The seat frame of a therapy machine must come off its base in one piece, and on each side this part joins the frame's two feet to the base. The feet are 25 mm square steel tubes with 2 mm walls, centred 397.5 mm apart; below lies a steel tube 60 mm wide with 4 mm corner radii and two M8 threads in its top, 70 and 320 mm behind the front foot's centre. Each side carries 650 N, half of a heavy patient. Twenty a year, indoors.

Two tube feet and two screws in one line ask for nothing more than a flat strip. I cut it from 6 mm mild steel, 50 × 452 mm. It welds readily to the thin tubes and is thick enough to stay straight beside them.

The width follows from the tube below: between its rounded corners 52 mm is flat, so 50 mm lies fully supported. It also leaves 12.5 mm on each side of the 25 mm feet for a weld all round. Past the feet the strip runs on by 13.5 mm in front and 16 mm behind, for the same reason.

The feet press straight down through the strip into the tube, so it hardly bends. Two 9 mm holes pass the M8 screws, each more than 55 mm from the nearest foot, where a key has room. Corners are rounded to 6 mm and the edges broken, since shoes and hands come near.

The part in FreeCAD (millimetres):

```python
"""Skid. y runs to the rear, from 270 mm behind the front foot's centre; the underside is z = 0."""

import FreeCAD as App
import Part
from FreeCAD import Vector

CLEAR = {3: 3.4, 4: 4.5, 5: 5.5, 6: 6.6, 8: 9, 10: 11}
SKID = (50, 6)
SKID_Y = (-296, 156)
SKID_BOLTS = (-200, 50)


def length(span):
    return span[1] - span[0]


skid = Part.makeBox(SKID[0], length(SKID_Y), SKID[1], Vector(-SKID[0] / 2, SKID_Y[0], 0))
corners = [e for e in skid.Edges if e.BoundBox.ZLength > SKID[1] / 2]
skid = skid.makeFillet(6, corners)

holes = [Part.makeCylinder(CLEAR[8] / 2, SKID[1], Vector(0, y, 0)) for y in SKID_BOLTS]

result = skid.cut(holes)
Part.show(result)
```
